Guests look this robot in the face: lights that shine through a dark visor. Please design the front half of its ball-shaped head shell.

All positions are from the head's centre. The visor is bonded on in front and reaches back over the top of the seam between the shell's halves, down to 76 mm above the centre at each side; its inside is a sphere of radius 168.2 mm. The light board, 130 mm wide and 56 mm high, stands upright 117 mm ahead of the centre. At each side an ear ring, 118 mm across and hollowed to a sphere of radius 168 mm, clamps both halves of the shell against a seat of 165 mm radius on the frame, with M4 screws on a 40 mm square about the ears' axis. The front two screws at each ear pass through your half. A 32 mm neck tube comes up from below on the vertical axis. The rear half meets yours in the plane of the ears, with an open seam of 1 mm.

It may be pushed with 100 N and gets splashed. Quantity: 150 a year.

Visor and ear rings fix the outside as a sphere of 168 mm radius. Half of it draws straight off a form, so vacuum-forming suits it, and 150 a year would not repay an injection mould. The material is ABS with a 3 mm wall, which fills the room between ear ring and seat; the double curve stiffens it against a push.

The rim stops 0.5 mm short of the ears' plane, its share of the seam. A window 150 × 76 mm with 20 mm corners leaves 10 mm round the light board on every side, so its edge doesn't shade the lights from straight ahead. The visor covers the window and the top of the seam, and keeps splashes out of both. From 59 to 76 mm above the ears' axis, between ear ring and visor, nothing covers the seam at either side, nor does anything below the ear rings, from 59 mm under the axis down to the neck hole. Left empty, the 1 mm gap would let splashes in there, so a bead of grey neutral-cure silicone fills it along both stretches. It is pressed in from outside and wiped flush at assembly, once rings and visor are on.

Each ear gets two 4.5 mm holes, 20 mm ahead of the axis and 20 mm above and below it. At the bottom, half of a 36 mm hole leaves 2 mm round the neck, and the rear shell has the other half. The head therefore closes round the neck from front and back. After routing and drilling the shell is painted.

The model, in build123d:

```python
"""Front head."""

import functools
import math
from build123d import *

WALL = 3
SEAM = 1  # filled with silicone at assembly where neither visor nor ear ring covers it
DRAFT = 2
BODY_X = 107  # in the robot's frame, the axis of torso, neck and head, where their shells part; the head itself is drawn about its own centre
BASE_L = 516
BASE_W = 452
BASE_Z0 = 56
BASE_TOP = 178
BASE_NOSE = 95
BASE_DRAFT = 3
COVER_SCREW, COVER_SEAT, COVER_HOLE = (180, 169), 175, 9  # on top of the base: x and y, z under the head, hole
ROWS = {  # z, reach to the front, reach to the back, half width, fullness in front, fullness behind
    "skirt": [(125, 305, 135, 199, 2.55, 2.6), (200, 316, 141, 207, 2.6, 2.6), (275, 320, 146, 213, 2.65, 2.6), (350, 315, 148, 216, 2.75, 2.6),
              (425, 301, 148, 213, 2.87, 2.55), (500, 278, 145, 204, 3, 2.45), (575, 250, 139, 187, 3.05, 2.3), (650, 220, 129, 163, 3, 2.2),
              (725, 184, 115, 130, 2.8, 2.1), (800, 137, 97, 88, 2.4, 2)],
    "torso": [(610, 118, 116, 118, 2.1, 2.1), (662, 141, 141, 153, 2.1, 2.1), (714, 153, 155, 172, 2.1, 2.1), (766, 155, 158, 177, 2.1, 2.1),
              (818, 150, 154, 174, 2.1, 2.1), (870, 140, 145, 165, 2.1, 2.1), (922, 126, 134, 150, 2.1, 2.1), (974, 110, 119, 130, 2.1, 2.1),
              (1026, 92, 97, 103, 2.05, 2.05), (1078, 66, 66, 66, 2, 2)]}
MAGNETS = [("Front skirt", 60, 440), ("Front skirt", 0, 270), ("Front base cover", -60, 100), ("Rear base cover", 150, 100)]  # behind each side panel of the robot: shell, x, z
MAGNET_HOLE = 12
GRILLE_ROWS, GRILLE_Z, GRILLE_RISE, GRILLE_PITCH, GRILLE_HOLE = (2, 3, 4, 5, 4, 5), 602, 26, 32, 7
SONAR_Z = 340
SONAR_PITCH = 25
SONAR_HOLE = 18
SONAR_PASS = 20
SONAR_FRONT, SONAR_REAR = (-163, 16), 187  # x of the pairs on each flank
TRAY_SENSOR_Z = 865
TRAY_SENSOR_HOLE = 12
MIC_Z = 1010
MIC_HOLE = 8
HEAD_R = 168
FACE_WINDOW = (150, 76, 20)  # behind the visor
EAR_SCREWS = 40
SHOULDER_Z = 990
CLEAR = {3: 3.4, 4: 4.5, 5: 5.5, 6: 6.6, 8: 9}
FLOAT_BORE = 15
SOCKET_Z = 100
SOCKET_D = 16
BLOCK_Y = 35  # bonded blocks: shell, side, z, x of the frame's face
BLOCKS = {"Front hem block": ("skirt", -1, 303, -181), "Front waist block": ("skirt", -1, 560, -112), "Front hip block": ("torso", -1, 815, 5),
          "Chest block": ("torso", -1, 905, 5), "Rear hem block": ("skirt", 1, 295, 226), "Rear waist block": ("skirt", 1, 620, 222), "Rear hip block": ("torso", 1, 815, 190)}
STUB_D = 30
NECK_D = 32
UP, DOWN, BOTH = (0, 0, 1), (0, 0, -1), (-1, 1)


def sin(degrees):
    return math.sin(math.radians(degrees))


def cos(degrees):
    return math.cos(math.radians(degrees))


def tan(degrees):
    return math.tan(math.radians(degrees))


def block(xs, ys, zs, mode=Mode.ADD):
    add(Solid.make_box(*(abs(b - a) for a, b in (xs, ys, zs)), Plane((min(xs), min(ys), min(zs)))), mode=mode)


def outline(points, plane=Plane.XY):
    """A face through corners (u, v) or rounded corners (u, v, radius)."""
    face = Face(Wire.make_polygon([p[:2] for p in points]))
    for u, v, radius in (p for p in points if len(p) == 3):
        face = face.fillet_2d(radius, [face.vertices().sort_by_distance((u, v, 0))[0]])
    return plane * (face if face.normal_at().Z > 0 else -face)


def mirrored(points):
    """An outline from its half at +v."""
    return points + [(p[0], -p[1], *p[2:]) for p in points[::-1] if p[1]]


def skin_point(row, side, turn):
    """A point of a row, from its parting; side -1 is the front half, and turn runs from -90 to 90 across it."""
    z, reach, half, n = row[0], row[1 if side < 0 else 2], row[3], row[4 if side < 0 else 5]
    r = (abs(cos(turn)) ** n + abs(sin(turn)) ** n) ** (-1 / n)
    return Vector(side * reach * r * cos(turn), (half - tan(DRAFT) * reach * r * cos(turn)) * r * sin(turn), z)


def skin_row(rows, k, side, grow):
    """Points round one half of row k, moved outward by grow square to the skin."""
    below, above, points = rows[max(k - 1, 0)], rows[min(k + 1, len(rows) - 1)], []
    for turn in range(-90, 91, 9):
        along = skin_point(rows[k], side, min(turn + 0.1, 90)) - skin_point(rows[k], side, max(turn - 0.1, -90))
        out = Vector(along.Y, -along.X).normalized() * side if abs(turn) < 90 else Vector(0, turn / 90)
        rise = skin_point(above, side, turn) - skin_point(below, side, turn)
        points.append(skin_point(rows[k], side, turn) + out * grow * math.hypot(1, rise.dot(out) / rise.Z) + Vector(BODY_X, 0))
    return points


@functools.cache
def skin(name, side=0, grow=0.0):
    """The skirt or the torso as a solid: its front half (-1), its rear half (1) or the whole."""
    sections = []
    for k in range(len(ROWS[name])):
        halves = [skin_row(ROWS[name], k, s, grow) for s in ((side,) if side else BOTH)]
        halves[-1][0], halves[-1][-1] = halves[0][0], halves[0][-1]
        edges = [Edge.make_spline(half, parameters=list(range(len(half)))) for half in halves]
        sections.append(Wire(edges + [Edge.make_line(halves[0][-1], halves[0][0])] * bool(side)))
    return Solid.make_loft(sections)


@functools.cache
def on_skin(name, point, way):
    """Where a line from point along way leaves the skin: a place with z outward and x level."""
    hits = [hit for face in skin(name).faces() for hit in face.find_intersection_points(Axis(point, way))]
    spot, out = max(hits, key=lambda hit: hit[0].dot(Vector(way)))
    out *= math.copysign(1, out.dot(Vector(way)))
    return Plane(origin=spot, z_dir=out, x_dir=Vector(UP).cross(out))


def sonar_places(shell):
    """The ultrasonic pairs of a shell, from right to left."""
    side, xs = {"front": (-1, SONAR_FRONT), "rear": (1, (SONAR_REAR,))}[shell]
    flank = lambda s: [on_skin("skirt", (x, 0, SONAR_Z), (0, s, 0)) for x in xs]
    return [*flank(1)[::-1], on_skin("skirt", (BODY_X, 0, SONAR_Z), (side, 0, 0)), *flank(-1)]


def pair_holes(places, d=SONAR_HOLE):
    return [(d, place.from_local_coords((s * SONAR_PITCH / 2, 0, 0)), place.z_dir) for place in places for s in BOTH]


def grille_holes():
    spots = [on_skin("skirt", (0, (i - (n - 1) / 2) * GRILLE_PITCH, GRILLE_Z + k * GRILLE_RISE), (-1, 0, 0)) for k, n in enumerate(GRILLE_ROWS) for i in range(n)]
    return [(GRILLE_HOLE, spot.origin, spot.z_dir) for spot in spots]


def block_holes(*names):
    """Ways for the screws of the rear blocks."""
    return [(FLOAT_BORE, on_skin(BLOCKS[n][0], (BODY_X, s * BLOCK_Y, BLOCKS[n][2]), (1, 0, 0)).origin, Vector(1, 0, 0)) for n in names for s in BOTH]


def shoulder_holes():
    return [(STUB_D + 6, on_skin("torso", (BODY_X - 1, 0, SHOULDER_Z), (0, s, 0)).origin + Vector(1, 0, 0), Vector(0, s, 0)) for s in BOTH]


def magnet_places():
    """The shell and the place on it of each magnet, first on the right, then on the left."""
    on_base = lambda x, z, s: Plane(origin=(x, s * (BASE_W / 2 - (z - BASE_Z0) * tan(BASE_DRAFT)), z), z_dir=(0, s * cos(BASE_DRAFT), sin(BASE_DRAFT)))
    return [(shell, on_skin("skirt", (x, 0, z), (0, s, 0)) if z > BASE_TOP else on_base(x, z, s)) for s in (1, -1) for shell, x, z in MAGNETS]


def shell_holes(name):
    """The drilled holes of a formed piece: diameter, point on the skin, outward direction."""
    ears = lambda side: [(CLEAR[4], Vector(side * EAR_SCREWS / 2, s * (HEAD_R - 3), z * EAR_SCREWS / 2), Vector(0, s, 0)) for s in BOTH for z in BOTH]
    neck = [(NECK_D + 4, Vector(0, 0, -HEAD_R), Vector(DOWN))]
    chest = [(d, place.origin, place.z_dir) for d, z in ((TRAY_SENSOR_HOLE, TRAY_SENSOR_Z), (MIC_HOLE, MIC_Z)) for place in [on_skin("torso", (BODY_X, 0, z), (-1, 0, 0))]]
    screws = lambda side: [(COVER_HOLE, Vector(side * COVER_SCREW[0], s * COVER_SCREW[1], COVER_SEAT), Vector(UP)) for s in BOTH]
    magnets = [(MAGNET_HOLE, place.origin, place.z_dir) for shell, place in magnet_places() if shell == name]
    return {"Front skirt": lambda: pair_holes(sonar_places("front")) + grille_holes() + magnets,
            "Rear skirt": lambda: pair_holes(sonar_places("rear")) + block_holes("Rear hem block", "Rear waist block", "Rear hip block"),
            "Front torso": lambda: shoulder_holes() + chest,
            "Rear torso": shoulder_holes, "Grille panel": grille_holes,
            "Right side panel": lambda: pair_holes(sonar_places("front")[:1], SONAR_PASS), "Left side panel": lambda: pair_holes(sonar_places("front")[-1:], SONAR_PASS),
            "Front head": lambda: ears(-1) + neck, "Rear head": lambda: ears(1) + neck,
            "Front base cover": lambda: magnets + screws(-1), "Rear base cover": lambda: magnets + screws(1) + [(SOCKET_D, socket_place().origin, socket_place().z_dir)]}[name]()


def pierce(name):
    add([Solid.make_cylinder(d / 2, 2 * (6 + d / 2), Plane(origin=point - way * (6 + d / 2), z_dir=way)) for d, point, way in shell_holes(name)], mode=Mode.SUBTRACT)


def nose_axis(side):
    """x and z of the axis that the base's nose (-1) or tail (1) is rounded about."""
    z = BASE_TOP - BASE_NOSE
    return side * (BASE_L / 2 - (z - BASE_Z0) * tan(BASE_DRAFT) - BASE_NOSE / cos(BASE_DRAFT)), z


def socket_place():
    x, z = nose_axis(1)
    out = Vector(math.sqrt(BASE_NOSE ** 2 - (SOCKET_Z - z) ** 2), 0, SOCKET_Z - z)
    return Plane(origin=Vector(x, 0, z) + out, z_dir=out, x_dir=(0, 1, 0))


def ball(radius):
    """A sphere with its poles on x, so that the line where its surface closes lies clear of the ears' holes."""
    return Solid.make_sphere(radius, Plane.YZ.rotated((90, 0, 0)))


def face_window():
    w, h, r = FACE_WINDOW
    return outline(mirrored([(-w / 2, h / 2, r), (w / 2, h / 2, r)]), Plane.YZ)


def head_shell(side):
    with BuildPart() as p:
        add(ball(HEAD_R))
        add(ball(HEAD_R - WALL), mode=Mode.SUBTRACT)
        block((side * SEAM / 2, side * 200), (-200, 200), (-200, 200), Mode.INTERSECT)
    return p.part


with BuildPart() as p:
    add(head_shell(-1))
    extrude(face_window(), 200, dir=(-1, 0, 0), mode=Mode.SUBTRACT)
    pierce("Front head")

result = p.part
```
